- Joins one folding arm of a spraying drone to its body.
- Datum: on the arm's centre line, above the pivot; x outward, z up.
- Body plates lie at z ±30 and end at x −28. M4 screws enter from both at x −35 and −48, y ±18, and a shell post at x −45, y 0.
- The arm's end, 41.6 wide, turns on a 6 mm pin along y at x 0, z −22. The pin's shoulder is 50 long. Open, the arm rises 8° and stops against x −8, which it touches only from z 0 up; from there it folds 90° down.
- The arm's catch, 13 wide, hooks behind a face at x −13, from z 27 to 23.
- A bung for a 25 mm bore on the centre line enters from inside, at x −27. It holds the 16 mm conduit in which the arm's leads cross the fold.
- A buffer (M6 stud, 25 mm wide) and, under it, the folded arm's spring clip (1.2 thick, 25 wide) have their seat at x −4.4, z −71.1, facing outward and 8° up.
- Loads: 91 N m lifting the arm, 400 N on the catch, 400 N on the buffer.
- Wet, with spray chemicals. 1,500 a year.

The arm's lift has to go into a flat face, not into a lock. I put that face at x −8, with two 4 mm cheeks in front of it for the pin. Bearing starts 22 mm above the pivot, so the pin pulls with at most 91 / 0.022 = 4.1 kN, and the cheeks see 4,100 / (2 × 4 × 6) = 85 MPa. That suits 6061, milled and anodised.

Behind the face the block is a box. A 44 mm high window leaves 8 mm above and below, two diameters of thread for the M4 screws, and gives a way in for the bung. The 25 mm bore has a chamfered mouth, so that the conduit bends over no sharp edge.

A pocket in the top leaves a lip 5 mm thick for the catch. The buffer hangs on a horn 26 mm wide and 13.5 mm thick at its root: 400 N × 41 mm gives about 20 MPa there. Its rear upper corner is blended at 6.5 mm; its front runs on flush from the face at x −8.

The part in FreeCAD (millimetres):

```python
"""Hinge block."""

import math
import FreeCAD as App
import Part
from FreeCAD import Vector


def tan(degrees):
    return math.tan(math.radians(degrees))


DIHEDRAL = 8
FOLD_RANGE = 90  # downward
CORE_H = 60
PLATE_IN = CORE_H / 2
PIVOT_DROP = 22
PIVOT_D = 6
KNUCKLE_R = 8
BLOCK_W, BLOCK_BACK, FORK_W = 50, -62, 42
CHEEK_TOP = 6
BLOCK_WINDOW = (-58, -27, 44, 6.5)  # from, to, height, corner radius
BLOCK_SCREWS = [(x, y) for x in (-35, -48) for y in (-18, 18)]
SHELL_POST = -45
CABLE_BORE = 25
BORE_CHAMFER = 2
LIP_X, LIP_TOP = -13, 27
HOOK_POCKET = (7, 20, 22, 3.2)  # long, wide, floor, corner radius
SLEEVE_FLAT = 20
HORN_W, HORN_BACK, HORN_TIP, HORN_BLEND = 26, -21.5, 9, 6.5  # under the block, it carries the folded arm's buffer and clip
BUFFER_AT = 48
BUFFER_H = 12
BUFFER_STUD = (6, 10)
CLIP_T = 1.2
CLIP_W = 25
HORN_FACE = -SLEEVE_FLAT - BUFFER_H - CLIP_T
FOLDED = App.Placement(Vector(0, 0, -PIVOT_DROP), App.Rotation(Vector(0, 1, 0), FOLD_RANGE - DIHEDRAL)) * App.Placement(Vector(0, 0, PIVOT_DROP), App.Rotation())
HORN_SEAT = FOLDED * App.Placement(Vector(BUFFER_AT, 0, HORN_FACE), App.Rotation())


def oblong(x, y, width, length, radius, height):
    """A block with rounded upright edges, centred on (x, y) and standing on z = 0."""
    box = Part.makeBox(width, length, height, Vector(x - width / 2, y - length / 2, 0))
    return box.makeFillet(radius, [e for e in box.Edges if abs(e.CenterOfMass.z - height / 2) < 1e-3])


def horn_face():
    """Where the horn's face, parallel to the folded arm, leaves the block's, and where it ends."""
    tip = HORN_SEAT.multVec(Vector(CLIP_W / 2, 0, 0))
    end = (tip.x, tip.z)
    return (-KNUCKLE_R, end[1] + (end[0] + KNUCKLE_R) / tan(DIHEDRAL)), end


def edges_at(solid, corners):
    """The edges across the block at these (x, z) corners of its profile."""
    return [e for e in solid.Edges if any(e.CenterOfMass.isEqual(Vector(x, 0, z), 1e-3) for x, z in corners)]


def block_body():
    roots = [(HORN_BACK, -PLATE_IN), (-KNUCKLE_R, -PLATE_IN)]
    start, end = horn_face()
    knuckle, shoulder = (KNUCKLE_R, -PLATE_IN), (KNUCKLE_R, CHEEK_TOP)
    corners = [(BLOCK_BACK, -PLATE_IN), roots[0], (HORN_BACK, start[1]), (end[0] - HORN_TIP, end[1]), end, start, roots[1], knuckle, shoulder, (-KNUCKLE_R, PLATE_IN), (BLOCK_BACK, PLATE_IN)]
    points = [Vector(x, -BLOCK_W / 2, z) for x, z in corners]
    body = Part.Face(Part.makePolygon(points + points[:1])).extrude(Vector(0, BLOCK_W, 0))
    body = body.makeFillet(KNUCKLE_R, edges_at(body, (knuckle, shoulder)))
    return body.makeFillet(HORN_BLEND, edges_at(body, roots))


def block_window():
    start, end, height, radius = BLOCK_WINDOW
    window = oblong((start + end) / 2, 0, end - start, height, radius, 2 * BLOCK_W)
    return window.translated(Vector(0, 0, -BLOCK_W)).rotated(Vector(0, 0, 0), Vector(1, 0, 0), 90)


def hook_pocket():
    length, width, floor, radius = HOOK_POCKET
    return oblong(LIP_X - length / 2, 0, length, width, radius, 10).translated(Vector(0, 0, floor))


def hook_gate():
    length, width, _, radius = HOOK_POCKET
    return oblong(LIP_X - length + 12, 0, 24, width, radius, 10).translated(Vector(0, 0, LIP_TOP))


def bore_mouth(size):
    """The chamfer that keeps the bore's edge off the conduit."""
    bore = CABLE_BORE / 2
    return Part.makeCone(bore, bore + size, size, Vector(-KNUCKLE_R - size, 0, 0), Vector(1, 0, 0))


block = block_body()
block = block.cut(block_window())
block = block.cut(Part.makeCylinder(PIVOT_D / 2, 2 * BLOCK_W, Vector(0, -BLOCK_W, -PIVOT_DROP), Vector(0, 1, 0)))

# the fork's slot
slot_h = CORE_H + 3 * HORN_BLEND
block = block.cut(Part.makeBox(3 * KNUCKLE_R, FORK_W, slot_h, Vector(-KNUCKLE_R, -FORK_W / 2, -slot_h / 2)))

# both sides of the horn
for y in (-BLOCK_W, HORN_W / 2):
    block = block.cut(Part.makeBox(-2 * BLOCK_BACK, BLOCK_W - HORN_W / 2, 2 * BUFFER_AT, Vector(BLOCK_BACK, y, -PLATE_IN - 2 * BUFFER_AT)))
block = block.removeSplitter()

# the cable's bore
block = block.cut(Part.makeCylinder(CABLE_BORE / 2, -BLOCK_BACK, Vector(0, 0, 0), Vector(-1, 0, 0)))
block = block.cut(bore_mouth(BORE_CHAMFER))

block = block.cut(hook_pocket())
block = block.cut(hook_gate())

for x, y in BLOCK_SCREWS + [(SHELL_POST, 0)]:
    block = block.cut(Part.makeCylinder(4 / 2, CORE_H, Vector(x, y, -PLATE_IN)))

# the buffer's stud
block = block.cut(Part.makeCylinder(BUFFER_STUD[0] / 2, -HORN_BACK, HORN_SEAT.Base, HORN_SEAT.Rotation.multVec(Vector(0, 0, -1))))

result = block.removeSplitter()
Part.show(result)
```
